- Sits on a toy's output shaft and pushes the nose slider forward as the hood opens.
- Datum: shaft axis at mid-width, y to the left. The shaft is 3 mm with one flat, 1 mm from the axis, which faces the hood's front.
- The hood turns 111° from curled to standing. The slider should move 2 to 3 mm, forward all the way.
- Follower: a flat face, 3.6 wide, centred on y 0, ahead of the axis.
- It is also the shaft's right bearing journal: ABS bearing, bore 8.2, y -5.0 to -2.5.
- A retaining clip holds it at y -4.8. A clutch spring, 4.7 across, presses on it at y 1.8 with 26 N.
- Fixed parts around it leave a radius of 6.3.
- A fall on the nose puts 250 N on the follower, 210 N of it on the bearing.
- 200,000 a year.

A round eccentric is the simplest shape that pushes a flat face smoothly. Its throw is 1.5, set 50° above the hood's front. Measured from the follower's direction, that is 50° when standing and 161° when curled. The slider moves 1.5 × (cos 50° - cos 161°) = 2.4 mm and never turns back.

With a radius of 4.5 it reaches 6.0 from the axis, inside the 6.3 allowed. On its near side 3.0 mm remain, so the spring's 2.35 radius is supported all round.

The journal is 8 across and stands right beside the eccentric, which keeps the shaft's bending short. Over the 1.9 mm that bear, 210 N makes 14 MPa. The bare 3 mm shaft would press with 30 or more, too near the yield of ABS.

The bore has the shaft's flat and is 0.03 under size, for a light press without rattle, so the cam can't go on at a wrong angle. I mould it in acetal, which slides well on ABS. The follower is acetal too, a poorer pair, so that contact needs grease. A chamfer leads the journal into its bearing.

The part in CadQuery (millimetres):

```python
"""Nose cam. The output's right journal, and the eccentric, on whose left face the clutch spring sits.
It is built along z, which is the brief's y, to the left; here x points to the hood's front and y down."""

import math
import cadquery as cq


def sin(degrees):
    return math.sin(math.radians(degrees))


def cos(degrees):
    return math.cos(math.radians(degrees))


LEAD_IN = 0.4
SHAFT_D = 3
SHAFT_FLAT = 1
CAM_R, CAM_THROW, CAM_ANGLE, CAM_JOURNAL = 4.5, 1.5, 50, 8
CAM_Y = (-4.8, -2.2, 1.8)  # the journal's end and the eccentric's two faces


def flatted_bar(more, z0, z1):
    """The output shaft's section, or a hole for it."""
    r = (SHAFT_D + more) / 2
    flat = SHAFT_FLAT + more / 2
    h = math.sqrt(r**2 - flat**2)
    return (
        cq.Workplane("XY", origin=(0, 0, z0))
        .moveTo(flat, -h)
        .lineTo(flat, h)
        .threePointArc((-r, 0), (flat, -h))
        .close()
        .extrude(z1 - z0)
    )


end, right, left = CAM_Y
journal = (
    cq.Workplane("XY", origin=(0, 0, end))
    .circle(CAM_JOURNAL / 2)
    .extrude(right - end)
    .faces("<Z")
    .edges()
    .chamfer(LEAD_IN)
)
eccentric = (
    cq.Workplane("XY", origin=(CAM_THROW * cos(CAM_ANGLE), -CAM_THROW * sin(CAM_ANGLE), right))
    .circle(CAM_R)
    .extrude(left - right)
)
cam = journal.union(eccentric).cut(flatted_bar(-0.03, -10, 10))

result = cam
```
